Inside each wing of an unmanned aircraft, one rib holds the outer elevon's servo as well as the wing's shape. Two per aircraft, 40 a year. Distances are forward of the elevon's hinge line, and heights from the chord plane.

- Rear spar: 9 mm thick, front face at 45; it may be slotted.
- Servo: shaft at 87, 9 up. The case is 64 × 26, its middle 16 further forward; four 2.9 mm screws on 80 × 14.
- Wing tube: 50 square, at 302, 15 up.
- Front spar: 6 mm thick, crossing at 388, swept 15.5°, notched from below to 12 up.
- Stringers: 4 × 14, under both skins at 157 and 257.
- Leading-edge strip: 9 mm thick, on the chord plane, back edge at about 490.
- Cable: 3 mm, at 212, 18 up.

The skins' inner faces are about 64 up and 27 down at the tube, and 50 up and 16 down at the servo. The servo's peak torque is 19 N·m, on an arm 50 long.

Many things cross this rib, and all of them are cuts in one flat outline. Laser-cut 6 mm plywood suits that, and the slots set each neighbour's place during bonding.

The servo sits in a 64.6 × 26.6 window. Its screws are 41 mm from the pattern's middle, so the peak torque puts 19 / (4 × 0.041) = 116 N on each. The rod's pull, 19 / 0.050 = 380 N, adds 95 N to each. At worst that makes about 160 N, or 9 MPa on the wood, which plywood takes. Pilot holes are 2.2 mm.

The wing tube passes through a 50.2 mm square hole and is bonded there. The front spar's slot is open at the top down to 12 mm above the chord plane, to match the spar's notch; it is 8.1 wide because the spar crosses aslant. A 16 mm tenon goes right through the rear spar. Four notches take the stringers, one in the nose takes the strip, and a 24 mm hole lets the cable pass.

The model, in FreeCAD:

```python
"""Outer servo rib, drawn flat: x runs aft, with the elevon's hinge line at x = 1632; y is the height from the chord plane."""

import math
import FreeCAD as App
import Part
from FreeCAD import Vector

STATION = 100  # the rows below hold one value for each station out from the centre line, and run on straight
LEAD = [-20, 8, 103, 260, 486, 648, 745, 809, 855, 893, 928, 963]
TRAIL = [1842, 1842, 1842, 1842, 1842, 1842, 1840, 1834, 1827, 1820, 1812, 1804]
BELLY = [10.2, 10, 9.4, 8.2, 6.6, 5.3, 4.6, 4.5, 4.5, 4.5, 4.5, 4.5]  # per cent of the chord
ENGINE_BULGE = [64, 58, 22, 0, 0, 0, 0, 0, 0, 0, 0, 0]
CROWN = 10.5  # per cent of the chord
FOIL = {1: (2.05, 0.7, 1.8, 5.4), -1: (1.6, 0.55, 2.6, 3.7)}  # above, below: aft slope, straight from, nose fullness, hollow
TIP_X, TIP_ROUND, TIP_LEAD, TIP_TRAIL = 2083, 150, 120, 90
SINK = 1.5  # the mould line starts past the parting, which gives the rims their draft
WING_INSIDE = 0
BOND = 0.14
ROOT_X = 660
PLY = 6
THICK_PLY = 9
SLOT_PLAY = 0.2
SPAR_Y, SPAR_Z = 1330, 15
JOINER = 50
PLUG_Y = 1420
HINGE_Y = 1632
REAR_SPAR_Y = 1591.5
TIP_BLOCK_X = 1885
ELEVONS = {"Inner elevon": (664, 1276, 950, 11, (710, 995, 1230)), "Outer elevon": (1280, 1882, 1560, 9, (1325, 1605, 1835))}  # ends, horn, hinge height, hinges
SERVO_RIB = 21  # from the horn's plane to the middle of the rib that carries the servo
RIB_X = [ROOT_X + BOND + THICK_PLY / 2, ELEVONS["Inner elevon"][2] - SERVO_RIB, 1278, ELEVONS["Outer elevon"][2] - SERVO_RIB, TIP_BLOCK_X - BOND - PLY / 2]
FRONT_SPAR_Y, FRONT_SPAR_SWEEP, SPAR_LAP = 1000, 15.5, 12
STRINGERS, STRINGER = {"A": 1120, "B": 1245, "C": 1375, "D": 1475}, (4, 14)  # under each skin
NOSE_STRIP_W = 22
ROD = 87
SERVO = (64, 26, 61)  # long, thick, deep
SERVO_OFFSET = 16
SERVO_SCREWS = (80, 14)
PILOT = 2.2


def tan(angle):
    return math.tan(math.radians(angle))


def cos(angle):
    return math.cos(math.radians(angle))


def corners(w, h):
    return [(a * w / 2, b * h / 2) for a in (-1, 1) for b in (-1, 1)]


def faired(row, x):
    """A fair curve that follows a row of station values, without quite meeting them."""
    k, t = divmod(abs(x) / STATION, 1)
    a, b, c, d = (row[abs(i)] if i < len(row) else row[-1] + (row[-1] - row[-2]) * (i - len(row) + 1) for i in range(int(k) - 1, int(k) + 3))
    return (a * (1 - t) ** 3 + b * (3 * t**3 - 6 * t * t + 4) + c * (-3 * t**3 + 3 * t * t + 3 * t + 1) + d * t**3) / 6


def foil(u, side, full):
    """The aerofoil, of height 1; it sinks away as a tip rounds off."""
    slope, straight, nose, hollow = FOIL[side]
    return full * (slope * (1 - u) - max(1 - u / straight, 0) ** 3 * (slope - nose * u**0.5 + hollow * u)) - (1 - full) * u * (1 - u)


def fullness(span, tip, length):
    return math.sqrt(1 - (max(span - tip + length, 0) / length) ** 2)


def wing_line(x, u, side):
    """The mould line of body and wing at x and at the share u of the chord: (y, height from the chord plane)."""
    full = fullness(abs(x), TIP_X, TIP_ROUND)
    lead, trail = faired(LEAD, x) + TIP_LEAD * (1 - full), faired(TRAIL, x) - TIP_TRAIL * (1 - full)
    depth = (trail - lead) * (CROWN if side > 0 else faired(BELLY, x)) / 100
    return lead + (trail - lead) * u, depth * foil(u, side, full) + (side < 0) * faired(ENGINE_BULGE, x) * u * u - SINK


def skin_point(x, u, side, out):
    """The point that stands out from the mould line, and the normal there."""
    (y, z), (ya, za), (yb, zb) = wing_line(x, u, side), wing_line(x + 1e-3, u, side), wing_line(x, u + 1e-6, side)
    n = Vector(1, (ya - y) * 1e3, (za - z) * 1e3).cross(Vector(0, (yb - y) * 1e6, (zb - z) * 1e6))
    n.normalize()
    return Vector(x + n.x * out, y + n.y * out, side * (z + n.z * out)), Vector(n.x, n.y, side * n.z)


def share(x, y):
    lead, trail = wing_line(x, 0, 1)[0], wing_line(x, 1, 1)[0]
    return max((y - lead) / (trail - lead), 1e-5)


def height(x, y, side, out):
    """z of the surface that stands out from the mould line, over a point of the plan."""
    point, normal = skin_point(x, share(x, y), side, 0)
    return point.z + out / normal.z


def band(x0, x1, y0, y1):
    """A rectangle by its edges."""
    return Part.makePlane(x1 - x0, y1 - y0, Vector(x0, y0, 0))


def disc(x, y, d):
    return Part.Face(Part.Wire(Part.makeCircle(d / 2, Vector(x, y, 0))))


def plate(outline, thick, cuts, tabs):
    """A flat piece, even about z = 0."""
    solids = [face.extrude(Vector(0, 0, h)) for face in (outline, *tabs) for h in (thick / 2, -thick / 2)]
    tools = [face.translated(Vector(0, 0, -thick)).extrude(Vector(0, 0, 2 * thick)) for face in cuts]
    return solids[0].fuse(solids[1:]).cut(tools).removeSplitter()


def web(x, start, end, thick, inside):
    """The outline of an upright plate that fits between the skins."""

    def edge(side):
        points = []
        for k in range(25):
            s = start + (end - start) * (1 - cos(180 * k / 24)) / 2
            z = side * min(side * height(x + face, s, side, inside - BOND) for face in (-thick / 2, thick / 2))
            points.append(Vector(s, z, 0))
        return points

    def spline(points):
        curve = Part.BSplineCurve()
        curve.interpolate(points)
        return curve.toShape()

    low, high = edge(-1), edge(1)
    return Part.Face(Part.Wire([spline(low), Part.makeLine(low[-1], high[-1]), spline(high), Part.makeLine(high[0], low[0])]))


def nose_point(x, z, side, inside):
    """The point of a skin's inner face, less the glue line, that stands z from the parting; and the normal there."""
    low, high = 1e-6, 0.1
    for _ in range(30):
        point, normal = skin_point(x, (low + high) / 2, side, inside - BOND)
        low, high = ((low + high) / 2, high) if side * point.z < z else (low, (low + high) / 2)
    return point, normal


def strip_front(x, z, side, inside):
    point, normal = nose_point(x, z, side, inside)
    return point.y + (point.x - x) * normal.x / normal.y


def strip_plan(x, inside, width):
    """Front and back of a level strip that lies in the leading edge."""
    front = max(strip_front(x, 0, side, inside) for side in (1, -1))
    return front, front + width * math.hypot(1, faired(LEAD, x + 0.5) - faired(LEAD, x - 0.5))


def slot(x, y, w, h):
    return band(x - w / 2, x + w / 2, y - h / 2, y + h / 2)


def servo_window(y, z):
    """For a servo whose shaft lies at y, z in the rib."""
    y -= SERVO_OFFSET
    return [slot(y, z, SERVO[0] + 0.6, SERVO[1] + 0.6), *(disc(y + a, z + b, PILOT) for a, b in corners(*SERVO_SCREWS))]


def stringer_edge(x, y, side):
    return side * min(side * height(x, y + face, side, WING_INSIDE - BOND) for face in (-STRINGER[0] / 2, STRINGER[0] / 2))


def stringer_end(y):
    """At the tip rib, or where the front spar comes near."""
    return min(RIB_X[4] - PLY / 2 - BOND, ROOT_X + (y - 10 - FRONT_SPAR_Y) / tan(FRONT_SPAR_SWEEP))


x, thick, end = RIB_X[3], PLY, REAR_SPAR_Y - THICK_PLY / 2
spar = FRONT_SPAR_Y + (x - ROOT_X) * tan(FRONT_SPAR_SWEEP)
cuts = [slot(SPAR_Y, SPAR_Z, JOINER + SLOT_PLAY, JOINER + SLOT_PLAY)]
cuts += [disc(PLUG_Y, 14, 24)]
cuts += [band(0, strip_plan(x + thick / 2, WING_INSIDE, NOSE_STRIP_W)[1] + 0.1, -(THICK_PLY + SLOT_PLAY) / 2, (THICK_PLY + SLOT_PLAY) / 2)]
cuts += [slot(y, stringer_edge(x, y, side) + side * (50 - STRINGER[1] - 0.25), STRINGER[0] + SLOT_PLAY, 100) for y in STRINGERS.values() if stringer_end(y) > x for side in (1, -1)]
cuts += [slot(spar, SPAR_LAP + 100, PLY / cos(FRONT_SPAR_SWEEP) + PLY * tan(FRONT_SPAR_SWEEP) + SLOT_PLAY, 200)]
cuts += servo_window(HINGE_Y - ROD, ELEVONS["Outer elevon"][3])
outline = web(x, faired(LEAD, x) + 18, end, thick, WING_INSIDE)

result = plate(outline, thick, cuts, [slot(REAR_SPAR_Y - 1, 10, THICK_PLY + 2, 16)])
Part.show(result)
```
